At the back of a spraying drone's tank, one part carries the battery latch and the hose distributor, and steers the battery into its bay.

From the latch's pivot, seen from behind:
- Tank: four M5 inserts at (±68, 2) and (±68, -38), with heads 11 mm across. The plastic moulding may be 1% large or small. Washers are 15 mm.
- Latch: turns on an M5 screw at the pivot. It needs a fixed 4 mm stop pin, 11 mm out at 45 degrees up to the right, and places for a 5 mm plunger pin at (0, -26) and (26, 0).
- Distributor: a block 64 wide and 40 high, centred at (0, -76), with M4 threads at (±17, -76). Its screws go in from the tank's side; below -56 the tank slopes away, which leaves over 10 mm for their heads.
- Battery: 117 mm wide, underside at +22, slid in by hand over this part.
- The latch passes on 200 N, rearward, at +56.
- Chemical splash. Quantity: 300 a year.

The neighbours all bolt to one plane, so this is a laser-cut plate with drilled holes. At 5 mm the latch screw gets one diameter of thread in 7075, and the stop pin has enough depth for a press fit.

The tank's size varies, so the four fixing holes are 6.6 mm slots with 1.25 mm of sideways travel each way. One per cent of 68 mm is 0.7, so they always line up. The slots are 9.1 mm long overall and the insert heads still span them.

Between the sides the top edge stops at +18, 4 mm under the battery. Two horns rise beside it, 60 mm from the middle. That leaves 1.5 mm a side, and their tips slope outward to catch a pack that comes in crooked.

Two windows, 22 by 46 mm, save weight. The latch pulls 56 mm above the pivot, so on each side the strip over the window takes 175 N rearward and the one under it 75 N forward. At the window's inner edge, 32 mm from the screws, the upper strip is 13 mm high and carries 5.6 N m of bending, or about 103 MPa, a fifth of the 500 at which 7075 yields. A 64 mm wide tongue backs the distributor.

The model, in CadQuery:

```python
"""Tail plate."""

import math
import cadquery as cq

SIDES = (1, -1)
CLEAR = {3: 3.4, 4: 4.5, 5: 5.5, 6: 6.6}  # clearance holes
PRESS = 0.02  # by which a pin, bearing or pilot is tight in its seat
DOWEL_D = 4
TANK_HOLE, TANK_STRAY = 6.6, 1.25  # what is screwed to the tank has wide holes, slotted by this much each way: the moulding may be 1% large or small
TAIL_T = 5
TAIL_OUTLINE = ((32, -96), (32, -56), (77, -46), (77, 42), (68, 42), (60, 34), (60, 18))
TAIL_SCREWS, TAIL_WINDOW = tuple((s * 68, y) for s in SIDES for y in (2, -38)), (47, -18, 22, 46)
BAR_SWING, BAR_STOP, PLUNGER_R = 90, (11, 45), 26  # the stop pin's radius and angle
PLUNGER_PIN = 5
MANIFOLD_Y = -76
MANIFOLD_SCREWS = ((-17, 0), (17, 0))


def sin(degrees):
    return math.sin(math.radians(degrees))


def cos(degrees):
    return math.cos(math.radians(degrees))


def polar(radius, degrees):
    return radius * cos(degrees), radius * sin(degrees)


def mirrored(points):
    """A closed outline from its right half."""
    return [*points, *((-x, y) for x, y in reversed(points) if x)]


def manifold_screws():
    return [(x, MANIFOLD_Y + y) for x, y in MANIFOLD_SCREWS]


def latch_holes():
    """Where the plunger's pin drops in: shut, and open."""
    return [polar(PLUNGER_R, angle - 90) for angle in (0, BAR_SWING)]


x, y, *window = TAIL_WINDOW
windows = (
    cq.Workplane("XY")
    .pushPoints([(x, y), (-x, y)])
    .rect(*window)
    .extrude(TAIL_T)
    .edges("|Z")
    .fillet(8)
)
plate = (
    cq.Workplane("XY")
    .polyline(mirrored(TAIL_OUTLINE))
    .close()
    .extrude(TAIL_T)
    .edges("|Z")
    .fillet(3)
    .cut(windows)
    .pushPoints(TAIL_SCREWS)
    .slot2D(2 * TANK_STRAY + TANK_HOLE, TANK_HOLE)
    .cutBlind(TAIL_T)
    .pushPoints(manifold_screws())
    .circle(CLEAR[4] / 2)
    .cutBlind(TAIL_T)
    .pushPoints(latch_holes())
    .circle(PLUNGER_PIN / 2 + 0.15)
    .cutBlind(TAIL_T)
    .pushPoints([polar(*BAR_STOP)])
    .circle((DOWEL_D - PRESS) / 2)
    .cutBlind(TAIL_T)
    .pushPoints([(0, 0)])
    .circle(2.5)  # M5
    .cutBlind(TAIL_T)
)

result = plate
```
